- Rear shell of a child's two-handed toy remote control. It holds two AA cells (14.5 × 50.5 mm at most).
- x right, y up, z toward the user; the front shell meets it at z 0.
- Seam outline, corners with radii, mirrored in x: (14.5, −20) R24, (35.5, −32.6) R21, (59.7, −15.5) R30, (59.7, 17) R32, (35, 37) R31, (9, 31.4) R30. A tower with corners (21.2, 22) and (7.6, 44) R1.5 reaches y 44; a dummy aerial, 9.2 mm thick where it leaves the tower and narrowing 4° a side, reaches y 49.3.
- Front shell's 4.8 mm bosses: (±51.6, 7), (0, −16), (0, 34.5), ending at z −0.8; 2.3 mm screws from behind.
- Circuit board: underside at z 2.6. Thumbs press 50 N at (−35.5, ±5.2), (30.3, 0) and (40.7, 0).
- Door: 55.3 × 30.1 × 1.5 mm, centred on (0, 6), with a tongue 9 mm wide and 2.7 mm thick up to y 27.9; 5 mm hooks at x ±4.6 and ±13.8 on its lower edge; M2.5 screw at (0, 24.4).
- Contacts: 0.3 mm plates, 14.5 mm high, 10 or 25.2 mm wide. Above each leaf a 2 mm wide tab passes through the bay's roof and is folded outward.
- Reversed cells must not connect. Depth to z −20.
- 100,000 a year.

One ABS moulding does it all: grip, cell bay and board support. The wall is 1.5 mm and the back lies at z −18.

The bay opens to the rear, 54.4 mm between its end walls, with a low fin between the cells. Each contact plate slides into a lipped channel. The lips leave 6.4 mm, so a cell's pip gets through to the plus leaf and a flat end does not. Plus and minus signs are sunk in the roof.

The bay's roof ends at z −0.2, 2.8 mm under the board. Beside it, upright ribs at y ±5.2 rise to z 2.5. After 0.1 mm of give they hold the board right under the left thumb's points. On the right the points lie at y 0, so there the board has to span the 9.4 mm between the ribs.

Four tubes of 7.4 mm hold the screws in 4.9 mm counterbores and receive the front's bosses 0.8 mm deep, which lines up the shells. For the door there are four windows and a boss for a brass insert. The windows' edges lean 3°, because the mould's halves shut on each other there.

The model, in CadQuery:

```python
"""Handset back."""

import math
import cadquery as cq

WALL = 1.5
RIB = 1.2
SHUT_LEAN = 3  # edges of windows and notches, along which the mould's halves shut on each other
CORNER_R, ROOT_R = 0.8, 0.4  # inside corners between walls, and the roots of ribs and bosses
GATE_ROOM = 0.6  # left free for the vestige of a gate
CLEAR = 2.6
BOSS = 4.8
SINK = 4.9
TUBE = 7.4
TUBE_FLOOR, SPIGOT = 1.4, 0.8  # under a screw's head, and how far a boss enters its tube
CELL_L = 50.3
CELL_PITCH = 15.2
CELL_YS = (-CELL_PITCH / 2, CELL_PITCH / 2)
BAY_HALF, BAY_DEPTH, BAY_WALL, DOOR_T, DOOR_REBATE = 27.2, 16.3, 1.6, 1.5, 0.6
BAY_H, CELL_Z = BAY_DEPTH + WALL, 8.9
HOOK_XS = (-13.8, -4.6, 4.6, 13.8)
HOOK_W = 5
SILL = 2.2
DOOR_EAR_HALF = 4.5
DOOR_EAR_T = 2.7
DOOR_GATE_HALF = 1.6  # the door is gated on the tip of its ear
CAPTIVE_D = 2.5
INSERT_D, INSERT_L, INSERT_BOSS, INSERT_BOSS_TOP = 3.5, 4, 7, 11.5  # heat-set M2.5 insert
MARK_L, MARK_W, MARK_DEPTH, MARK_X = 6, 1.2, 0.3, 17  # plus and minus signs in the bay's roof
CONTACT_T = 0.3
CONTACT_W = 10
CONTACT_H = 14.5
LEAVES = {"minus": (7.7, 1.75, 2.9), "plus": (6.1, 0.15, 0.85)}  # length, and the tip's rise on a cell and free
TAB_W = 2
CONTACT_X = (CELL_L + LEAVES["minus"][1] + LEAVES["plus"][1]) / 2 + CONTACT_T
CONTACT_Z = BAY_DEPTH - 0.05 - CONTACT_H
BACKING_RIB_Y, BAY_RIB = 1.65, 1.1  # the plates stand on two ribs behind each leaf
GUARD_GAP, GUARD_T, GUARD_END = 6.4, 1.2, 2.8  # lips keep each plate on its ribs; a cell's pip passes between them, its flat end stops short of the plus leaf
HANDSET_BACK = -18
HANDSET = [(14.5, -20, 24), (35.5, -32.6, 21), (59.7, -15.5, 30), (59.7, 17, 32), (35, 37, 31), (9, 31.4, 30)]
TOWER = [(21.2, 22), (7.6, 44, 1.5)]
STUB_D = 8.8
STUB_TOP = 49.3
TOWER_STEP = (0.4, 3)  # it is set back from the front and from the back
PAD_X = 35.5
HANDSET_BAY_AT = (0, 6, HANDSET_BACK)
HANDSET_SCREWS = [(51.6, 7), (-51.6, 7), (0, -16), (0, 34.5)]
HANDSET_BOARD_Z = 2.6
PAD_PRESS = (0, 5.2)


def outline(corners, z, inset=0.0):
    """A closed wire at height z through corners (x, y) or (x, y, radius), its sides moved inward by inset."""
    if sum(a[0] * b[1] - a[1] * b[0] for a, b in zip(corners, corners[1:] + corners[:1])) < 0:
        corners = corners[::-1]
    points, bends = [cq.Vector(*c[:2]) for c in corners], []
    for k, corner in enumerate(corners):
        a = (points[k] - points[k - 1]).normalized()
        b = (points[(k + 1) % len(points)] - points[k]).normalized()
        turn = math.atan2(a.cross(b).z, a.dot(b))
        tip = points[k] + cq.Vector(0, 0, 1).cross(a + b) * (inset / (1 + a.dot(b)))
        radius = max(corner[2] - math.copysign(1, turn) * inset, 0.2) if len(corner) > 2 and corner[2] else 0
        run = radius * math.tan(abs(turn) / 2)
        middle = tip + (b - a).normalized() * (radius / math.cos(turn / 2) - radius)
        bends.append((tip - a * run, middle, tip + b * run, radius))
    pen = bends[-1][2]
    wire = cq.Workplane("XY", origin=(0, 0, z)).moveTo(pen.x, pen.y)
    for start, middle, end, radius in bends:
        if (start - pen).Length > 0.001:
            wire = wire.lineTo(start.x, start.y)
        if radius:
            wire = wire.threePointArc(middle, end)
        pen = end
    return wire.close()


def both_sides(half):
    """The corners of the +x half, and their mirror images."""
    return list(half) + [(-c[0], *c[1:]) for c in half[::-1]]


def eased(corners, radius):
    """The same corners, none of them sharper than that radius."""
    return [(u, v, max([radius, *rest])) for u, v, *rest in corners]


def box(u0, u1, v0, v1, radius=0):
    return [(u0, v0, radius), (u1, v0, radius), (u1, v1, radius), (u0, v1, radius)]


def slope(angle):
    return math.tan(math.radians(angle))


def prism(corners, start, end, draft=0.0, inset=0.0):
    """An outline drawn along z; it narrows from start to end by the draft."""
    first = outline(corners, start, inset)
    if not draft:
        return first.extrude(end - start)
    last = outline(corners, end, inset + abs(end - start) * slope(draft))
    return cq.Workplane(obj=cq.Solid.makeLoft([first.val(), last.val()], True))


def prisms(outlines, start, end, draft=0.0, inset=0.0):
    part = cq.Workplane()
    for corners in outlines:
        part = part.union(prism(corners, start, end, draft, inset))
    return part


def cone(at, start, end, d, draft=0.0):
    """A round of diameter d at start; it narrows toward end by the draft."""
    length = abs(end - start)
    foot, along = cq.Vector(*at, start), cq.Vector(0, 0, math.copysign(1, end - start))
    if draft:
        return cq.Workplane(obj=cq.Solid.makeCone(d / 2, d / 2 - length * slope(draft), length, foot, along))
    return cq.Workplane(obj=cq.Solid.makeCylinder(d / 2, length, foot, along))


def edges_on(part, z):
    """The edges that lie in the level at that height."""
    return part.edges().filter(lambda edge: all(abs(p.z - z) < 0.001 for p in edge.positions((0, 0.4, 1))))


def rounded(room, floor, radius=CORNER_R):
    """A room whose edges at its level floor are rounded: taken out of a piece, it leaves fillets there."""
    return edges_on(room, floor).fillet(radius)


def rooted(ribs, floor, radius=ROOT_R):
    """Ribs or bosses that stand on a level floor, with a fillet round their roots."""
    depth = -math.copysign(5, ribs.val().BoundingBox().center.z - floor)
    slab = cq.Workplane("XY", origin=(0, 0, floor)).rect(200, 200).extrude(depth)
    roots = edges_on(ribs.union(slab), floor).filter(lambda edge: edge.Length() < 199)
    return roots.fillet(radius).cut(slab)


DOOR_SCREW = (0, CELL_PITCH + 2 * BAY_WALL)
DOOR_TIP = DOOR_SCREW[1] + INSERT_BOSS / 2
DOOR_EAR = both_sides([(DOOR_EAR_HALF, CELL_PITCH - 2), (DOOR_EAR_HALF, DOOR_TIP, INSERT_BOSS / 2)])


def door_outline():
    wide, half = BAY_HALF + DOOR_REBATE - 0.15, CELL_PITCH - 0.15
    return both_sides([(wide, -half, 0.5), (wide, half, 0.5), (DOOR_EAR_HALF, half, 1), DOOR_EAR[1]])


def bay_outline(radius=0):
    return box(-BAY_HALF, BAY_HALF, -CELL_PITCH, CELL_PITCH, radius)


def door_recess():
    """The outlines of the door's seat in a bay, each with its depth; the last is room for the vestige of its gate."""
    gate = box(-DOOR_GATE_HALF, DOOR_GATE_HALF, DOOR_TIP - 1, DOOR_TIP + GATE_ROOM - 0.15)
    return [(door_outline(), DOOR_T), (DOOR_EAR, DOOR_EAR_T), (gate, DOOR_T)]


def hook_windows():
    return [box(x - HOOK_W / 2 - 0.2, x + HOOK_W / 2 + 0.2, -CELL_PITCH - BAY_WALL - 0.1, -CELL_PITCH + 0.2) for x in HOOK_XS]


# The contacts of the bay in the order of the current: the wall, the y of the middle, and the ys of the leaves from there
PLATES = [(-1, CELL_YS[0], (0,)), (1, 0, CELL_YS), (-1, CELL_YS[1], (0,))]


def contact_guides(side, y, leaves):
    """What one plate slides into: a lipped channel for each edge, a post between its leaves, and ribs behind."""
    back, wall = CONTACT_X - CONTACT_T - 0.05, BAY_HALF + 0.3
    front, leaf = back - GUARD_T, leaves[-1]
    gap, edge = leaf + GUARD_GAP / 2, leaf + CONTACT_W / 2 + 0.05
    channel = [(front, gap), (back, gap), (back, edge), (wall, edge), (wall, edge + GUARD_T), (front, edge + GUARD_T)]
    lips = [[(side * x, y + way * v) for x, v in channel] for way in (1, -1)]
    if len(leaves) > 1:
        lips.append(box(side * front, side * back, y + GUARD_GAP / 2 - leaf, y + leaf - GUARD_GAP / 2))
    lead_in = (  # for the cell
        cq.Workplane("XZ", origin=(0, y + edge + 2, 0))
        .polyline([(side * front, GUARD_END), (side * (front + 0.6), GUARD_END), (side * front, GUARD_END + 1.5)])
        .close()
        .extrude(2 * (edge + 2))
    )
    ribs = [y + v + way * BACKING_RIB_Y for v in leaves for way in (1, -1)]
    backing = prisms([box(side * CONTACT_X, side * wall, v - BAY_RIB / 2, v + BAY_RIB / 2) for v in ribs], BAY_DEPTH, CONTACT_Z, 0.5)
    return prisms(lips, BAY_DEPTH, GUARD_END, 0.5).cut(lead_in).union(backing)


def polarity_marks():
    """A plus and a minus to sink into the roof over each cell."""
    pluses = [((-1) ** k * MARK_X, y) for k, y in enumerate(CELL_YS)]
    minuses = [(-x, y) for x, y in pluses]
    return (
        cq.Workplane("XY", origin=(0, 0, BAY_DEPTH))
        .pushPoints(pluses)
        .rect(MARK_L, MARK_W)
        .extrude(MARK_DEPTH)
        .pushPoints(pluses + minuses)
        .rect(MARK_W, MARK_L)
        .extrude(MARK_DEPTH)
    )


def battery_bay(body):
    """Turns the block into a bay for AA cells that opens to the rear, with its seats for door and contacts; z counts from the shell's back here."""
    body = body.union(prism(DOOR_EAR, 0, DOOR_EAR_T + RIB, inset=-WALL))
    body = body.union(cone(DOOR_SCREW, DOOR_EAR_T, INSERT_BOSS_TOP, INSERT_BOSS, 0.5))
    body = body.cut(rounded(prism(bay_outline(CORNER_R + 0.2), 0, BAY_DEPTH, 0.5), BAY_DEPTH))

    # fin between the cells
    body = body.union(rooted(prism(box(-20, 20, -0.7, 0.7), BAY_DEPTH, CELL_Z + 2.4, 1.5), BAY_DEPTH))
    for side in (1, -1):  # run out at its ends
        body = body.cut(
            cq.Workplane("XZ")
            .polyline([(side * 3, CELL_Z + 1.4), (side * 20.5, CELL_Z + 1.4), (side * 20.5, BAY_DEPTH), (side * 19, BAY_DEPTH)])
            .close()
            .extrude(CELL_PITCH / 2 + 1.5, both=True)
        )

    for side, y, leaves in PLATES:
        body = body.union(contact_guides(side, y, leaves))
    body = body.cut(polarity_marks())
    for corners, depth in door_recess():
        body = body.cut(prism(corners, 0, depth, inset=-0.15))
    body = body.cut(prisms(hook_windows(), SILL, BAY_H + 1, -SHUT_LEAN))
    body = body.cut(cone(DOOR_SCREW, DOOR_EAR_T, DOOR_EAR_T + INSERT_L, INSERT_D))
    body = body.cut(cone(DOOR_SCREW, DOOR_EAR_T, INSERT_BOSS_TOP - WALL, CAPTIVE_D + 0.5, 0.5))
    tabs = [
        box(side * (CONTACT_X - CONTACT_T - 0.05), side * (BAY_HALF - 0.15), y - TAB_W / 2 - 0.1, y + TAB_W / 2 + 0.1)
        for y in CELL_YS
        for side in (1, -1)
    ]
    return body.cut(prisms(tabs, BAY_DEPTH - CORNER_R, BAY_H + 1))


def handset_back_form(inset, corner=0):
    floor = HANDSET_BACK + TOWER_STEP[1] + inset
    form = prism(both_sides(HANDSET), 0, HANDSET_BACK + inset, 1.5, inset).faces("<Z").edges().fillet(4.5 - inset)
    tower = prism(eased(both_sides(TOWER), inset + 2.5 * corner if corner else 0), 0, floor, 3, inset)
    return form.union(rounded(tower, floor, corner) if corner else tower)


def stub():
    """The rear half of the mock aerial on the tower."""
    foot, r = TOWER[1][1] - 1.4, STUB_D / 2 + 0.3
    return (
        cq.Workplane("XY")
        .polyline([(0, foot), (r, foot), (r - (STUB_TOP - foot) * slope(4), STUB_TOP), (0, STUB_TOP)])
        .close()
        .revolve(360, (0, 0, 0), (0, 1, 0))
        .faces(">Y")
        .edges()
        .fillet(1)
        .cut(cq.Workplane("XZ", origin=(0, TOWER[1][1], 0)).circle(STUB_D / 2 - WALL).extrude(TOWER[1][1] - STUB_TOP + WALL))
        .intersect(prism(box(-10, 10, foot - 5, STUB_TOP + 5), 0, -10))
    )


def make_handset_back():
    floor = HANDSET_BACK + WALL
    bay_at = cq.Vector(*HANDSET_BAY_AT)

    # ribs under the board take the thumbs' force
    ribs = [
        box(side * (BAY_HALF + 1), side * (PAD_X + 5), y - 0.5, y + 0.5)
        for y in (PAD_PRESS[1], -PAD_PRESS[1])
        for side in (1, -1)
    ]
    bay = prism(bay_outline(), 0, BAY_H, 0.5, -BAY_WALL).translate(bay_at)
    bay = bay.union(prisms(ribs, HANDSET_BOARD_Z - 0.1, HANDSET_BACK + 1, -0.5))

    room = handset_back_form(WALL, CORNER_R)
    for at, foot in zip(HANDSET_SCREWS, (floor, floor, floor, floor + TOWER_STEP[1])):
        room = room.cut(rooted(cone(at, 0, foot, TUBE, -0.5), foot))

    shell = handset_back_form(0).union(stub()).cut(room)
    shell = shell.union(rooted(bay, floor, SILL - WALL - 0.1))  # the fillet ends under the hooks' sill
    shell = battery_bay(shell.translate(-bay_at)).translate(bay_at)

    for at in HANDSET_SCREWS:
        shell = shell.cut(cone(at, -SPIGOT - TUBE_FLOOR, HANDSET_BACK, SINK, -0.5))
        shell = shell.cut(cone(at, 0, -SPIGOT, BOSS + 0.15))
        shell = shell.cut(cone(at, 0, -5, CLEAR))
    return shell


result = make_handset_back()
```
